Housing and cylinder of a small air gripper. Datum: front face centre; x across, y back, z towards the mounting face; mm.

- Piston: 12 bore, floor y 24.6, 7 bar; stem 4.93, seal 4.8 × 1.5.
- Driver: 18.57 × 10.8, centred z 0.5, stops at y 20; 245 N sideways.
- Jaws: 5.92 thick, swing 90° outward on 2.97 × 18.9 pins at x ±11.5, y 8, locked on flats.
- Wipers: 6 thick, 2.8 pegs at x ±13, y 13.7.
- Shield plate: on the front face, two M2.5 at x 0, z ±7.7.
- Cap: 11.9 spigot, 12.9 flange; circlip DIN 472 13 × 1, outer face y 45.9.
- Mounting face: M3 on 19.05 × 9.5, 3 mm dowels between. There and at rear: 24.8 × 14.5, M3 and 2.5 dowels on opposite diagonals.
- Air: M5 side ports; M3 rear ports at x 9.3, z ±4.5; stroke takes 0.06 s.
- 4 mm round switches beside the bore.
- Room: 35 × 25 × 54. 1,000 yearly.

Nearly every face here guides, seals or mounts something, so I mill the block from 6061-T6 bar and bore it; a casting would be machined all over anyway. Hard anodising gives the bore and pocket walls their wear surface without a liner. Guiding widths are cut 0.03 mm larger to allow for the coat. The dowel holes are not: coated, they would come out 0.025 mm smaller and refuse their dowels, so they must be plugged while the body is anodised.

The block is 30 × 47 × 20 mm. The jaw slot leaves cheeks 7 mm thick to hold the pivot pins. Each pin hole stops at a ledge, with a 2.4 mm hole beneath for pushing the pin out. The pocket's side walls run into 4 mm round reliefs, so the cutter leaves no corner radius on the faces that guide.

The rod seal sits behind a low lip, 0.5 mm wide, and can be pushed straight in. Throttles of 0.5 and 0.4 mm join the ports to the bore; the front one leans back 10° to come out just behind the bore's floor. The switch slots keep 1.3 mm of wall to the 12 mm bore and 0.5 mm at the circlip's groove.

The model, in FreeCAD:

```python
"""Body."""

import math
import FreeCAD as App
import Part
from FreeCAD import Vector

THREADS = {1.6: (0.35, 1.25), 2.5: (0.45, 2.05), 3: (0.5, 2.5), 5: (0.8, 4.2)}
TAP_LEAD, TAP_RUN_OUT = 2.5, 2  # pitches that a tap goes past the full thread, and the drill past the tap
TAP_MOUTH = 0.2  # countersink at a thread, a side
HOLE_MOUTH, FINE_MOUTH = 0.2, 0.1  # lead-ins of plain holes, a side
REAM_STOCK, REAM_RUN_OUT = 0.1, 0.6  # a reamed hole is drilled so much smaller and deeper
COAT = 0.03  # bores and slots that guide are cut so much wider, for the hard anodising takes 0.025 of them
BODY_W, BODY_L, BODY_T = 30, 47, 20
BODY_EDGE, MOUTH_EDGE = 0.4, 0.3  # chamfers outside, and round slot and pocket
SLOT_W, SLOT_DEPTH, SEAT_R = 6 + COAT, 16, 0.75  # for the jaws, as deep as the wiper covers' seats at its ends
LEDGE_X, LEDGE_Y, SLOT_R = 11.5, 14.5, 0.5  # between the seats its floor stands higher and stops the covers
POCKET_W, POCKET_H, POCKET_Z = 18.6 + COAT, 11, 0.5  # its side walls guide the fork and take the cams' side thrust
GUIDE_DEPTH = 18
WELL_W, WELL_R, POCKET_DEPTH = 14, 2.5, 20  # the pocket's deeper middle, for the fork's web
RELIEF_D, RELIEF_UP = 4, 9.2  # in the pocket's corners
PIVOT_X, PIVOT_Y = 11.5, 8
PIVOT_D = 3  # not 2.5: the smallest bore that can be ground in the hardened jaw
PIVOT_SUNK = (0.1, 0.5)  # right and left pin, under the mounting face; at its limits the right one is flush
WIPER_X, WIPER_Y, WIPER_HOLE = 13, 13.7, 2.9
SENSOR_D, SENSOR_X, SENSOR_Z, SENSOR_GAP = 4.1, 4.4, -8.3, 3  # C-slots for 4 mm round magnetic switches
BORE_D = 12
BORE_FLOOR = 24.6
ROD_D, ROD_MOUTH = 5, 0.8  # the countersink clears the radius at the stem's root
CAP_BORE, CAP_MOUTH = 13, 0.6  # in the rear face
CAP_SEAT, SEAL_LEAD = 43.95, 0.3  # shoulder for the cap, and the seals' 30 degree lead-in
RING_GROOVE_D, RING_GROOVE_W, RING_Y = 13.6, 1.1, 45.9  # DIN 472 groove for a 13 mm bore, and its outer flank
LARGE_GROOVE_W = 1.9
ROD_GROOVE_D = 7.6
LIP_L = 0.5
ROD_LIP_D = 6.6
PORT_THREAD, PORT_MOUTH, PORT_Z = 5, 0.4, 4.5
PORT_OPEN_Y, PORT_CLOSE_Y = 39.2, 22.8
PORT_THREAD_DEPTH = 4.5  # of full thread
FEED_Z, FEED_L = 4, 3.2  # a throttle from each port to the bore brakes the stroke
FEED_D = (0.5, 0.4)  # rear and front; the front one holds back the exhaust as the jaws open
FEED_SHIFT, FEED_SLOPE = 1.7, 10  # the front one leans back, to come out behind the bore's floor
MANIFOLD_X = 9.3  # the O-rings that seal these ports lie in the host's plate
MANIFOLD_THREAD_DEPTH, MANIFOLD_PAST = 3.8, 1  # each passage ends so far short of its port's axis
MOUNT_Y, MOUNT_ACROSS, MOUNT_ALONG, MOUNT_DOWEL = 27, 19.05, 9.5, 3  # main pattern, broad face
DIAGONAL_Y, DIAGONAL_ACROSS, DIAGONAL_ALONG, DIAGONAL_DOWEL = 27.3, 24.8, 14.5, 2.5  # second pattern, broad and rear face
MOUNT_THREAD = 3
MOUNT_DEPTH, MOUNT_DOWEL_DEPTH, DIAGONAL_DOWEL_DEPTH = 5.5, 6, 4
PLATE_THREAD, PLATE_Z = 2.5, 7.7
PLATE_DEPTH = 5
PIVOT_SCREW, PIVOT_SCREW_Z = 3, 7.2
PIVOT_SCREW_DEPTH = 7.4
PIN_EDGE = 0.3
PIVOT_PIN_L = 18.9
SIDES = (1, -1)
CYLINDER_D, ROD_HOLE = BORE_D + COAT, ROD_D + COAT
ROD_SEAL_Y = BORE_FLOOR - LIP_L - LARGE_GROOVE_W / 2
TOP_FACE = App.Placement(Vector(0, 0, BODY_T / 2), App.Rotation())
BOTTOM_FACE = App.Placement(Vector(0, 0, -BODY_T / 2), App.Rotation(Vector(1, 0, 0), 180))
FRONT_FACE = App.Placement(Vector(0, 0, 0), App.Rotation(Vector(1, 0, 0), 90))
REAR_FACE = App.Placement(Vector(0, BODY_L, 0), App.Rotation(Vector(1, 0, 0), -90))
PORT_FACE = App.Placement(Vector(BODY_W / 2, 0, 0), App.Rotation(Vector(1, 1, 1), 120))
LABEL_FACE = App.Placement(Vector(-BODY_W / 2, 0, 0), App.Rotation(Vector(1, 1, -1), -120))
MOUNT_TAPS = [(s * MOUNT_ACROSS / 2, MOUNT_Y + s * t * MOUNT_ALONG / 2, 0) for s in SIDES for t in SIDES]
MOUNT_DOWELS = [(s * MOUNT_ACROSS / 2, MOUNT_Y, 0) for s in SIDES]
DIAGONAL_TAPS = [(s * DIAGONAL_ACROSS / 2, DIAGONAL_Y + s * DIAGONAL_ALONG / 2, 0) for s in SIDES]
DIAGONAL_DOWELS = [(s * DIAGONAL_ACROSS / 2, DIAGONAL_Y - s * DIAGONAL_ALONG / 2, 0) for s in SIDES]
REAR_TAPS = [(s * DIAGONAL_ACROSS / 2, 0, -s * DIAGONAL_ALONG / 2) for s in SIDES]
REAR_DOWELS = [(s * DIAGONAL_ACROSS / 2, 0, s * DIAGONAL_ALONG / 2) for s in SIDES]
PIVOTS = [(s * PIVOT_X, PIVOT_Y, 0) for s in SIDES]
WIPER_HOLES = [(s * WIPER_X, WIPER_Y, 0) for s in SIDES]
PIVOT_SCREWS = [(s * PIVOT_X, 0, s * PIVOT_SCREW_Z) for s in SIDES]
PLATE_TAPS = [(0, 0, s * PLATE_Z) for s in SIDES]
RELIEF_X = (POCKET_W - RELIEF_D) / 2
SENSOR_SLOTS = [(s * SENSOR_X, 0, SENSOR_Z) for s in SIDES]
PORTS = [(0, PORT_OPEN_Y, PORT_Z), (0, PORT_CLOSE_Y, -PORT_Z)]
PORT_DEPTH = PORT_THREAD_DEPTH + (TAP_LEAD + TAP_RUN_OUT) * THREADS[PORT_THREAD][0]
FEEDS = [(Vector(BODY_W / 2 - PORT_DEPTH, y, z), App.Rotation(Vector(0, 0, 1), -slope).multVec(Vector(-1, 0, 0)))  # each from its port's floor, and its way
         for y, z, slope in ((PORT_OPEN_Y, FEED_Z, 0), (PORT_CLOSE_Y + FEED_SHIFT, -FEED_Z, FEED_SLOPE))]
MANIFOLDS = [((MANIFOLD_X, 0, z), BODY_L - y - MANIFOLD_PAST) for _, y, z in PORTS]


def on(face, points):
    """Places on a face, square over the given points of the piece."""
    spots = [face.inverse().multVec(Vector(*p)) for p in points]
    return [face.multVec(Vector(p.x, p.y, 0)) for p in spots]


def tap_depth(d, depth):
    """Where the tap's tip ends, for a full thread of that depth."""
    return depth + TAP_LEAD * THREADS[d][0]


def drilled_depth(d, depth):
    return tap_depth(d, depth) + TAP_RUN_OUT * THREADS[d][0]


def drilled_holes(face, points, d, depth):
    """Plain holes, square into a face."""
    way = face.Rotation.multVec(Vector(0, 0, -1))
    return [Part.makeCylinder(d / 2, depth, p, way) for p in on(face, points)]


def sunk(face, points, d, depth, mouth):
    """Holes with a 90 degree countersink."""
    way = face.Rotation.multVec(Vector(0, 0, -1))
    sinks = [Part.makeCone(d / 2 + mouth, d / 2, mouth, p, way) for p in on(face, points)]
    return drilled_holes(face, points, d, depth) + sinks


def tapped(face, points, d, depth, drilled=None, mouth=TAP_MOUTH):
    """Blind threads, with the tap drill's hole under them."""
    return (sunk(face, points, d, tap_depth(d, depth), mouth)
            + drilled_holes(face, points, THREADS[d][1], drilled or drilled_depth(d, depth)))


def reamed(face, points, d, depth, mouth=HOLE_MOUTH):
    """Blind H7 dowel holes, with the drill's hole under them."""
    return (sunk(face, points, d, depth, mouth)
            + drilled_holes(face, points, d - REAM_STOCK, depth + REAM_RUN_OUT))


def knock_out(d):
    """The hole under a pin's ledge, through which it is pushed out again."""
    return d - 2 * PIN_EDGE


def lead(size):
    """Length of a 30 degree lead-in."""
    return size / math.tan(math.radians(30))


def rectangle(w, h):
    """Outline of a rectangle round the origin."""
    x, y = w / 2, h / 2
    return Part.makePolygon([Vector(x, -y, 0), Vector(x, y, 0), Vector(-x, y, 0), Vector(-x, -y, 0), Vector(x, -y, 0)])


def rounded(w, h, r):
    """Outline of a rectangle with round corners, round the origin."""
    x, y, k = w / 2, h / 2, r * (1 - math.sqrt(0.5))
    ends = [Vector(a, b, 0) for a, b in ((x, r - y), (x, y - r), (x - r, y), (r - x, y),
                                         (-x, y - r), (-x, r - y), (r - x, -y), (x - r, -y))]
    middles = [Vector(a, b, 0) for a, b in ((x - k, y - k), (k - x, y - k), (k - x, k - y), (x - k, k - y))]
    edges = []
    for i, middle in enumerate(middles):
        edges.append(Part.LineSegment(ends[2 * i], ends[2 * i + 1]).toShape())
        edges.append(Part.Arc(ends[2 * i + 1], middle, ends[(2 * i + 2) % 8]).toShape())
    return Part.Wire(edges)


def slot(up, d):
    """Outline of an upright slot round the origin, its length taken between the centres."""
    r, y = d / 2, up / 2
    return Part.Wire([
        Part.LineSegment(Vector(r, -y, 0), Vector(r, y, 0)).toShape(),
        Part.Arc(Vector(r, y, 0), Vector(0, y + r, 0), Vector(-r, y, 0)).toShape(),
        Part.LineSegment(Vector(-r, y, 0), Vector(-r, -y, 0)).toShape(),
        Part.Arc(Vector(-r, -y, 0), Vector(0, -y - r, 0), Vector(r, -y, 0)).toShape(),
    ])


def recess(face, outline, depth, mouth=None):
    """A recess in a face; with a mouth outline, chamfered from there."""
    shapes = [Part.Face(outline).extrude(Vector(0, 0, -depth))]
    if mouth is not None:
        shapes.append(Part.makeLoft([mouth, outline.translated(Vector(0, 0, -MOUTH_EDGE))], True, True))
    return [s.transformed(face.toMatrix()) for s in shapes]


body = Part.makeBox(BODY_W, BODY_L, BODY_T, Vector(-BODY_W / 2, 0, -BODY_T / 2))
body = body.makeChamfer(BODY_EDGE, [e for e in body.Edges if e.BoundBox.ZLength > BODY_T / 2])
body = body.makeChamfer(BODY_EDGE, [e for e in body.Edges if abs(abs(e.CenterOfMass.z) - BODY_T / 2) < 1e-4])

# Rod hole, the lip and groove for its seal, cylinder and cap seat
profile = [(0, POCKET_DEPTH), (ROD_HOLE / 2 + ROD_MOUTH, POCKET_DEPTH), (ROD_HOLE / 2, POCKET_DEPTH + ROD_MOUTH),
           (ROD_HOLE / 2, ROD_SEAL_Y), (ROD_LIP_D / 2, ROD_SEAL_Y), (ROD_LIP_D / 2, BORE_FLOOR - SEAL_LEAD),
           (ROD_LIP_D / 2 + SEAL_LEAD, BORE_FLOOR), (CYLINDER_D / 2, BORE_FLOOR), (CYLINDER_D / 2, CAP_SEAT - lead(SEAL_LEAD)),
           (BORE_D / 2 + SEAL_LEAD, CAP_SEAT), (CAP_BORE / 2, CAP_SEAT), (CAP_BORE / 2, BODY_L - CAP_MOUTH),
           (CAP_BORE / 2 + CAP_MOUTH, BODY_L), (0, BODY_L), (0, POCKET_DEPTH)]
bore = Part.Face(Part.makePolygon([Vector(x, y, 0) for x, y in profile])).revolve(Vector(0, 0, 0), Vector(0, 1, 0), 360)
rod_groove = Part.makeCylinder(ROD_GROOVE_D / 2, LARGE_GROOVE_W, Vector(0, ROD_SEAL_Y - LARGE_GROOVE_W / 2, 0), Vector(0, 1, 0))
ring_groove = Part.makeCylinder(RING_GROOVE_D / 2, RING_GROOVE_W, Vector(0, RING_Y - RING_GROOVE_W, 0), Vector(0, 1, 0))
body = body.cut([bore, rod_groove, ring_groove]).removeSplitter()

# Jaw slot with a seat for a wiper cover at each end, chamfered at the front and at both sides
cuts = recess(PORT_FACE, rounded(2 * LEDGE_Y, SLOT_W, SLOT_R), BODY_W)
for side in (PORT_FACE, LABEL_FACE):
    cuts += recess(side, rounded(2 * SLOT_DEPTH, SLOT_W, SEAT_R), BODY_W / 2 - LEDGE_X,
                   rounded(2 * (SLOT_DEPTH + MOUTH_EDGE), SLOT_W + 2 * MOUTH_EDGE, SEAT_R + MOUTH_EDGE))
cuts += recess(FRONT_FACE, rectangle(2 * BODY_W, SLOT_W), MOUTH_EDGE, rectangle(2 * BODY_W, SLOT_W + 2 * MOUTH_EDGE))
for tool in cuts:
    body = body.cut(tool).removeSplitter()

# Pocket for the fork: each side wall runs out into a relief in both corners
middle = FRONT_FACE * App.Placement(Vector(0, POCKET_Z, 0), App.Rotation())
cuts = recess(middle, rectangle(2 * RELIEF_X, POCKET_H), GUIDE_DEPTH, rectangle(2 * RELIEF_X, POCKET_H + 2 * MOUTH_EDGE))
for s in SIDES:
    corner = FRONT_FACE * App.Placement(Vector(s * RELIEF_X, POCKET_Z, 0), App.Rotation())
    cuts += recess(corner, slot(RELIEF_UP, RELIEF_D), GUIDE_DEPTH, slot(RELIEF_UP, RELIEF_D + 2 * MOUTH_EDGE))
cuts += recess(middle, rounded(WELL_W, POCKET_H, WELL_R), POCKET_DEPTH)
for tool in cuts:
    body = body.cut(tool).removeSplitter()

# Sensor slots
cuts = []
for end in (FRONT_FACE, REAR_FACE):
    cuts += sunk(end, SENSOR_SLOTS, SENSOR_D, BODY_L / 2, HOLE_MOUTH)
for x, _, z in SENSOR_SLOTS:
    cuts.append(Part.makeBox(SENSOR_GAP, BODY_L, SENSOR_D, Vector(x - SENSOR_GAP / 2, 0, z - SENSOR_D)))
body = body.cut(cuts).removeSplitter()

# Pivots with their locking screws, holes for the wipers' pegs, threads for the shield plate
cuts = []
for pivot, under in zip(PIVOTS, PIVOT_SUNK):
    cuts += sunk(TOP_FACE, [pivot], PIVOT_D, under + PIVOT_PIN_L, FINE_MOUTH)
cuts += sunk(BOTTOM_FACE, PIVOTS, knock_out(PIVOT_D), BODY_T / 2, FINE_MOUTH)
for face in (TOP_FACE, BOTTOM_FACE):
    cuts += sunk(face, WIPER_HOLES, WIPER_HOLE, BODY_T / 2, FINE_MOUTH)
cuts += tapped(FRONT_FACE, PIVOT_SCREWS, PIVOT_SCREW, PIVOT_SCREW_DEPTH)
cuts += tapped(FRONT_FACE, PLATE_TAPS, PLATE_THREAD, PLATE_DEPTH)
body = body.cut(cuts).removeSplitter()

# Mounting patterns
cuts = tapped(TOP_FACE, MOUNT_TAPS + DIAGONAL_TAPS, MOUNT_THREAD, MOUNT_DEPTH)
cuts += reamed(TOP_FACE, MOUNT_DOWELS, MOUNT_DOWEL, MOUNT_DOWEL_DEPTH, FINE_MOUTH)
cuts += reamed(TOP_FACE, DIAGONAL_DOWELS, DIAGONAL_DOWEL, DIAGONAL_DOWEL_DEPTH)
cuts += tapped(REAR_FACE, REAR_TAPS, MOUNT_THREAD, MOUNT_DEPTH)
cuts += reamed(REAR_FACE, REAR_DOWELS, DIAGONAL_DOWEL, DIAGONAL_DOWEL_DEPTH)
body = body.cut(cuts).removeSplitter()

# Air ports, their throttles to the bore, and the manifold passages
cuts = tapped(PORT_FACE, PORTS, PORT_THREAD, PORT_THREAD_DEPTH, mouth=PORT_MOUTH)
for (start, way), d in zip(FEEDS, FEED_D):
    cuts.append(Part.makeCylinder(d / 2, 2 * FEED_L, start - way * FEED_L, way))
for at, depth in MANIFOLDS:
    cuts += tapped(REAR_FACE, [at], MOUNT_THREAD, MANIFOLD_THREAD_DEPTH, depth)
body = body.cut(cuts).removeSplitter()

result = body
Part.show(result)
```
